The last shaft before a robot's tool reducer: it carries one mitre gear and the reducer's input gear. Take the mitre gears' apex as zero, plus toward the tool.

- Tail bearing, 12 x 24 x 6: -25 to -19, pressed toward the tool by a wave washer.
- Mitre gear: bore 14, from 15 to 34, keyed. The mating gear's screw head comes within 8 mm of this shaft's axis at zero.
- Input gear: bore 14, from 40 to 84, keyed in its first 24 mm.
- Front bearing, 12 x 24 x 6: 93 to 99; it takes the thrust toward the tool.

At peak it passes 16 N m, at up to 2,700 rpm. The mitre teeth then push sideways with 0.95 kN at about 17. It runs in grease. Make it for 200 robots a year.

With bearings at -25 and 93, the shaft runs straight past the apex and has support on both sides of the mitre gear. It must therefore pass the mating gear's screw head: at 14 mm across, 1 mm is left.

That makes it slender for its load. The tooth force bends it with 0.95 kN x 39 x 79 / 118 = 25 N m. Where the key seat starts, that is about 120 MPa, reversing each turn, plus 34 MPa of torsion. So it is turned from quenched and tempered 42CrMo4.

A collar 20 across, from 34 to 40, separates the gears and takes the mitre gear's thrust. Each gear goes on from its own end and is kept there by a circlip. The ends step down to 12 mm, and the front step passes the thrust to its bearing.

Both keys are 5 x 5 x 16. At 16 N m they bear 92 MPa.

The model, in build123d:

```python
"""Flange input shaft."""

import math
from itertools import pairwise
from typing import NamedTuple
from build123d import *

class Side(NamedTuple):
    """A face of a piece: the way it looks, its coordinate along that way, and its centre in the two other coordinates."""

    way: str
    level: float
    centre: tuple = (0, 0)

    def point(self, spot=(0, 0), out=0):
        place = [c + s for c, s in zip(self.centre, spot)]
        place.insert("xyz".index(self.way[1]), self.level + (out if self.way[0] == "+" else -out))
        return Vector(*place)

    def plane(self, spot=(0, 0), out=0):
        return Plane(self.point(spot, out), x_dir=(0, 1, 0) if self.way[1] == "x" else (1, 0, 0), z_dir=self.point(out=1) - self.point())

    def sunk(self, depth):
        return self._replace(level=self.level - (depth if self.way[0] == "+" else -depth))


class Seat(NamedTuple):
    """A round machined face or bore. A fit is held to H7 and has a lead-in."""

    side: Side
    d: float
    depth: float = 0
    fit: bool = False
    above: float = 8


class Flat(NamedTuple):
    """A machined face or pocket floor, bounded by a belt round circles."""

    side: Side
    circles: list
    above: float = 8


class Groove(NamedTuple):
    """A ring-shaped undercut from the diameter of its mouth to that of its floor, which starts at the side's level."""

    side: Side
    mouth: float
    floor: float
    width: float


class Lead(NamedTuple):
    """A cone that leads onto a boss of diameter d. It starts at the side's level; angle is that to the axis."""

    side: Side
    d: float
    length: float
    angle: float

    def radius(self, depth):
        return self.d / 2 - (self.length - depth) * math.tan(math.radians(self.angle))


class Reducer(NamedTuple):
    """A cycloidal reducer. Its flange seats on z = 0; the carrier's face lies at flange + front, and mouth is a counterbore in it that lets the grease through."""

    flange_d: float
    body_d: float
    carrier_d: float
    flange: float
    nose: float
    front: float
    rear: float
    case_m: int
    case_spots: tuple
    carrier_m: int
    carrier_spots: tuple
    bore: float
    ratio: float
    face_seal: float
    sink: float = 0
    mouth: tuple = ()

    @property
    def face(self):
        return self.flange + self.front


class Gear(NamedTuple):
    module: float
    teeth: int

    @property
    def radius(self):
        return self.module * self.teeth / 2

    @property
    def tip(self):
        return self.radius + self.module

    @property
    def thinning(self):
        return SPUR_THINNING * self.module


def polar(radius, angle):
    return radius * math.cos(math.radians(angle)), radius * math.sin(math.radians(angle))


def ring(d, count, start=0):
    return tuple(polar(d / 2, start + 360 * k / count) for k in range(count))


LEAD_IN = 0.8
PLAY = 0.04
FIRM = 0.02
FLANGE_REDUCER = Reducer(159, 130, 118, 16, 10, 20, 29, 6, ring(146, 16, 11.25), 8, ring(100, 12, 15), 27, 81, 71, mouth=(44, 10))
HAND_GEAR = Gear(2, 30)
SPUR_THINNING = 0.045
SMALL_MITRE_HUB = (15, 34)
SHAFT_KEY = (5, 5, 16)
BEARINGS = {
    6824: (120, 150, 16), 6813: (65, 85, 10), 6010: (50, 80, 16), 6007: (35, 62, 14), 16007: (35, 62, 9), 6907: (35, 55, 10), 6204: (20, 47, 14), 6803: (17, 26, 5),
    6202: (15, 35, 11), 6002: (15, 32, 9), 6901: (12, 24, 6)}
FLANGE_INPUT_Z = (40, 64, 72, 84)
FLANGE_TAIL_Z = -25
HAND_SEAT_X = -177
PINION_X = -4 * HAND_GEAR.radius


def level(z):
    return Plane.XY.offset(z)


def side_view(y):
    """Sketches in x and z; the normal points to -y."""
    return Plane.XZ.offset(-y)


def end_view(x):
    """Sketches in y and z."""
    return Plane.YZ.offset(x)


def belt_arcs(circles, grow=0):
    """A belt laid anticlockwise round circles (u, v, r), hollow where r is negative: each arc's start, middle, end and radius."""
    circles = [(u, v, r + grow) for u, v, r in circles]
    normals = [math.degrees(math.atan2(b[1] - a[1], b[0] - a[0]) - math.acos((a[2] - b[2]) / math.dist(a[:2], b[:2]))) for a, b in pairwise(circles + circles[:1])]
    arcs = []
    for (u, v, r), before, after in zip(circles, normals[-1:] + normals, normals):
        sweep = (after - before) % 360 if r >= 0 else -((before - after) % 360)
        arcs.append((*[(u + polar(r, before + part * sweep)[0], v + polar(r, before + part * sweep)[1]) for part in (0, 0.5, 1)], r))
    return arcs


def belt(plane, circles, grow=0):
    arcs, edges = belt_arcs(circles, grow), []
    for (start, middle, end, _), following in pairwise(arcs + arcs[:1]):
        if math.dist(start, end) > 1e-4:
            edges.append(Edge.make_three_point_arc(start, middle, end))
        if math.dist(end, following[0]) > 1e-4:
            edges.append(Edge.make_line(end, following[0]))
    return plane * Face(Wire(edges))


def rounded(points):
    """The circles of a polygon whose corners (u, v, r) are rounded."""
    if sum(a[0] * b[1] - a[1] * b[0] for a, b in pairwise(points + points[:1])) < 0:
        points = points[::-1]
    circles = []
    for before, (u, v, *r), after in zip(points[-1:] + points, points, points[1:] + points[:1]):
        a, b = ((Vector(*p[:2]) - Vector(u, v)).normalized() for p in (before, after))
        radius = r[0] if r else 0
        centre = Vector(u, v) + (a + b) * (radius / abs(a.cross(b).Z) if radius else 0)
        circles.append((centre.X, centre.Y, math.copysign(radius, b.cross(a).Z)))
    return circles


def chamfered(points):
    """The points of a polygon whose corners (r, z, c) are chamfered."""
    result = []
    for before, (u, v, *c), after in zip(points[-1:] + points, points, points[1:] + points[:1]):
        for other in (before, after) if c else ():
            part = c[0] / math.dist((u, v), other[:2])
            result.append((u + (other[0] - u) * part, v + (other[1] - v) * part))
        result += [] if c else [(u, v)]
    return result


def spin(profile, plane=Plane.XY, mode=Mode.ADD):
    """Revolves a half section (r, z, corner radius) about the plane's normal."""
    section = Plane(plane.origin, x_dir=plane.x_dir, z_dir=-plane.y_dir)
    return revolve(belt(section, rounded(profile)), Axis(plane.origin, plane.z_dir), mode=mode)


def turn(profile, plane=Plane.XY, mode=Mode.ADD):
    """Revolves a half section (r, z, chamfer) about the plane's normal."""
    spin(chamfered(profile), plane, mode)


def pilot_hole(holes):
    """Diameter and depth of what is drilled before tap or reamer."""
    if holes.kind == "tapped":
        return round(holes.d - holes.pitch + 0.001, 1), holes.depth + 3 * holes.pitch
    return (holes.d - 0.2, holes.depth + (0.5 if holes.point else 1.5)) if holes.kind == "reamed" else (holes.d, holes.depth)


def flat_plane(side):
    """The sketch plane of a side, in the piece's own two coordinates."""
    plane = {"x": end_view, "y": side_view, "z": level}[side.way[1]](side.level)
    return Plane(side.point(), x_dir=plane.x_dir, z_dir=plane.z_dir)


def cutters(feature):
    """What a seat, a flat, a groove, a lead or a pattern of holes takes away."""
    side, r = feature.side, getattr(feature, "d", 0) / 2
    if isinstance(feature, Flat):
        return [extrude(belt(flat_plane(side), feature.circles), feature.above, dir=side.plane().z_dir, mode=Mode.PRIVATE)]
    if isinstance(feature, Groove):
        inner, outer = sorted((feature.floor / 2, feature.mouth / 2 + math.copysign(1, feature.mouth - feature.floor)))
        return [spin([(inner, 0), (outer, 0), (outer, -feature.width), (inner, -feature.width)], side.plane(), Mode.PRIVATE)]
    if isinstance(feature, Lead):
        return [spin([(feature.radius(0), 0), (r + 1, 0), (feature.radius(feature.length + 0.5), -feature.length - 0.5)], side.plane(), Mode.PRIVATE)]
    if isinstance(feature, Seat):
        mouth = [(r, -LEAD_IN), (r + LEAD_IN, 0), (0, 0)] if feature.fit else [(r, feature.above), (0, feature.above)]
        return [spin([(0, -feature.depth), (r, -feature.depth), *mouth], side.plane(), Mode.PRIVATE)]
    steps = [(0, -0.5), *sorted({pilot_hole(feature), (feature.d, feature.depth), *([feature.sink] if feature.sink else [])}, reverse=True)]
    wall = [(d / 2, -z) for (_, start), (d, end) in pairwise(steps) for z in (start, end)]
    hole = spin([(0, wall[0][1]), *wall, (0, wall[-1][1] - feature.point)], mode=Mode.PRIVATE)
    return [place * hole for place in feature.places()]


def machine(*features):
    """Cuts the features into the part that is being built."""
    if features:
        add([cutter for feature in features for cutter in cutters(feature)], mode=Mode.SUBTRACT)


def slip(d):
    """The radius of a shaft that slides into a bore of this size."""
    return (d - PLAY) / 2


def journal(d):
    """The radius of a shaft under a bearing's inner ring, about k5."""
    return (d + (FIRM if d > 40 else FIRM / 2)) / 2


def key_depths(key):
    """Depth of the seat in the shaft and of the way in the hub."""
    return key[1] * 0.55, key[1] * 0.45 + 0.2


class Turned(NamedTuple):
    """A half section; circlip grooves as (z, width, floor diameter); key seats on +x as (key, z, shaft diameter); holes."""

    profile: list
    grooves: list = []
    keys: list = []
    holes: list = []


CIRCLIPS = {14: (13.4, 1), 15: (14.3, 1), 17: (16.2, 1), 35: (33, 1.5), 50: (47, 2)}  # DIN 471: groove and thickness by shaft


def clip_groove(d, z):
    return z, CIRCLIPS[d][1] + 0.1, CIRCLIPS[d][0]


MITRE_BORE = 14
MITRE_KEY_Z = sum(SMALL_MITRE_HUB) / 2 + 1
MITRE_KEY_SEAT = (SHAFT_KEY, MITRE_KEY_Z, MITRE_BORE)
FLANGE_PILOT_Z = FLANGE_REDUCER.face + PINION_X - HAND_SEAT_X
PILOT_WIDTH = BEARINGS[6901][2]
FLANGE_INPUT_SHAFT = Turned([
    (0, FLANGE_TAIL_Z), (journal(12), FLANGE_TAIL_Z, 0.5), (journal(12), FLANGE_TAIL_Z + PILOT_WIDTH), (slip(MITRE_BORE), FLANGE_TAIL_Z + PILOT_WIDTH, 0.3), (slip(MITRE_BORE), SMALL_MITRE_HUB[1]),
    (10, SMALL_MITRE_HUB[1]), (10, FLANGE_INPUT_Z[0]), (slip(14), FLANGE_INPUT_Z[0]), (slip(14), FLANGE_PILOT_Z, 0.3), (journal(12), FLANGE_PILOT_Z),
    (journal(12), FLANGE_PILOT_Z + PILOT_WIDTH, 0.5), (0, FLANGE_PILOT_Z + PILOT_WIDTH)],
    [clip_groove(14, SMALL_MITRE_HUB[0] - 1.1), clip_groove(14, FLANGE_INPUT_Z[3])], [MITRE_KEY_SEAT, (SHAFT_KEY, sum(FLANGE_INPUT_Z[:2]) / 2, 14)])
piece = FLANGE_INPUT_SHAFT

with BuildPart() as part:
    turn(piece.profile)
    for z, width, floor in piece.grooves:
        turn([(floor / 2, z), (floor, z), (floor, z + width), (floor / 2, z + width)], mode=Mode.SUBTRACT)
    for key, z, d in piece.keys:
        with BuildSketch(end_view(d / 2 - key_depths(key)[0])):
            with Locations((0, z)):
                SlotOverall(key[2], key[0], rotation=90)
        extrude(amount=key[1], mode=Mode.SUBTRACT)
    machine(*piece.holes)

result = part.part
```
